Each detachable arm of a drone plugs into a fixed fitting at the body. Design that fitting; distances run inward from its mouth.

- It receives a spigot with a pilot of 41.94 h7, 40 mm long, and a cone at 20° to the axis that seats at the mouth.
- A captive collar, M48 x 1.5, pulls the arm home in five turns.
- A 3 mm pin, 35 mm in, sets the arm's angle. The fitting is mounted at any of four quarter turns.
- A 42 mm tube joins it from inside the body, ending 49 mm in. One 3 mm blind rivet, 57 mm in, sets the tube's angle and backs up the bond.
- An electrical plug holder, 40.8 mm across, seats 46 mm in on two M3 screws, opposite each other on a 34.6 mm circle, on a line 45° clockwise from the pin as seen from outside. Its 24 x 13 mm housing passes further back.
- Body skins, 48.4 mm across inside, rest on it between 13 and 39 mm in, with M2.5 screws at 30 mm.
- Load: 69 N across the arm, 474 mm outside the mouth.
- Rain and dust; 720 a year.

Nearly every interface is round and shares one axis, so the part is turned from 6061-T6 tube in two chuckings and anodised.

The bore is 42 H7 and 46 mm deep, with a 20 degree cone in its first 3 mm. The cone takes up play at the mouth, while the long bore carries the arm's bending. Outside, 9 mm of M48 thread gives the collar its five turns.

A 3 mm web behind the bore carries the plug holder, and its 28 mm opening passes the housing. Behind that, a 42.2 mm seat, 16 mm long, takes the tube with 0.1 mm of adhesive a side. The wall there is only 1 mm: 69 N x 531 mm over about 1,300 mm³ at the rivet holes gives 28 MPa.

Two lands of 48.4 mm support the skins, with the metal between them turned away. Four rivet holes and four screw holes, at quarter turns, let one part serve all mounting angles.

The model, in build123d:

```python
"""Socket. Its axis is x, with the mouth at x = 0; x points outward along the arm, so depths into the fitting are negative. The pin is at the top, +z."""

import math
from build123d import *

BOND = 0.1
SKIN = 1.3
STUB_END = 313
STUB_ROWS = [(120, 32), (175, 33), (215, 33.5), (240, 32.7), (266, 29.3), (290, 25.5)]  # outside of the body's skin: distance from the drone's centre (as for STUB_END and JOINT_R), radius
STUB_R = STUB_ROWS[-1][1]
RIVET_HOLE = 3.1
TUBE_D, TUBE_WALL, JOINT_R = 42, 0.7, 326
THREAD_D = 48
THREAD_L = 9
RELIEF_D = 45.6
SOCKET_L, SOCKET_TAIL_D, SOCKET_BORE, SOCKET_DEPTH, SOCKET_WEB, WEB_BORE, SOCKET_RIVET_X = 65, 44.2, 42, 46, 3, 28, -57
SOCKET_LANDS, LAND_D = [(STUB_END - JOINT_R, -18), (-26, -39)], 2 * (STUB_R - SKIN)  # the skins lie on these
CONE_L = 3
CONE_ANGLE = 20
LEAD_IN = 0.5
KEY_X = -35
KEY_HOLE = 2.97
STUB_SCREW_X = -30
RADIAL_D = 2.5
RADIAL_ANGLES = (0, 90, 180, 270)
CARRIER_SCREW_R = 17.3
SOCKET_BACK = SOCKET_DEPTH + SOCKET_WEB
sin, cos, tan = (lambda a: math.sin(math.radians(a))), (lambda a: math.cos(math.radians(a))), (lambda a: math.tan(math.radians(a)))


def ring_of(radius, count=4, start=45):
    return [(radius * cos(start + 360 / count * k), radius * sin(start + 360 / count * k)) for k in range(count)]


def across_x(x):
    return Plane.YZ.offset(x)


def radial(x, radius, angle):
    """A place on a tube that lies along x; its z points outward, at that angle from the top."""
    return Pos(x, 0, 0) * Rot(angle, 0, 0) * Pos(0, 0, radius)


(LAND_A, LAND_B), TUBE_SEAT_D, TAIL_D = SOCKET_LANDS, TUBE_D + 2 * BOND, TUBE_D - 2 * TUBE_WALL - 2 * BOND
LAND_RAMP = (LAND_D - SOCKET_TAIL_D) / 2
CONE_D = SOCKET_BORE + 2 * CONE_L * tan(CONE_ANGLE)
CARRIER_SCREWS = ring_of(CARRIER_SCREW_R, 2)
SOCKET_OUTSIDE = [(0, RELIEF_D), (-(THREAD_D - RELIEF_D) / 2, THREAD_D), (-THREAD_L, THREAD_D), (-THREAD_L, RELIEF_D), (LAND_A[0], RELIEF_D), (LAND_A[0], LAND_D), (LAND_A[1], LAND_D),
                  (LAND_A[1], SOCKET_TAIL_D), (LAND_B[0], SOCKET_TAIL_D), (LAND_B[0], LAND_D), (LAND_B[1], LAND_D), (LAND_B[1] - LAND_RAMP, SOCKET_TAIL_D), (-SOCKET_L, SOCKET_TAIL_D)]
SOCKET_INSIDE = [(0, CONE_D), (-CONE_L, SOCKET_BORE), (-SOCKET_DEPTH, SOCKET_BORE), (-SOCKET_DEPTH, WEB_BORE), (-SOCKET_BACK, WEB_BORE), (-SOCKET_BACK, TUBE_SEAT_D),
                 (LEAD_IN - SOCKET_L, TUBE_SEAT_D), (-SOCKET_L, TUBE_SEAT_D + 2 * LEAD_IN)]


def section_between(outside, inside):
    with BuildSketch() as section:
        with BuildLine():
            Polyline([(x, d / 2) for x, d in outside + inside[::-1]], close=True)
        make_face()
    return section.sketch


with BuildPart() as socket:
    revolve(section_between(SOCKET_OUTSIDE, SOCKET_INSIDE), Axis.X)
    with Locations(*[radial(STUB_SCREW_X, LAND_D / 2, a) for a in RADIAL_ANGLES]):
        Hole(RADIAL_D / 2, 5)
    with Locations(radial(KEY_X, LAND_D / 2, 0)):
        Hole(KEY_HOLE / 2, 5)
    with Locations(*[radial(SOCKET_RIVET_X, SOCKET_TAIL_D / 2, a) for a in RADIAL_ANGLES]):
        Hole(RIVET_HOLE / 2, 3)
    with Locations(*[across_x(-SOCKET_DEPTH) * Pos(spot) for spot in CARRIER_SCREWS]):
        Hole(3 / 2, SOCKET_WEB)

result = socket.part
```
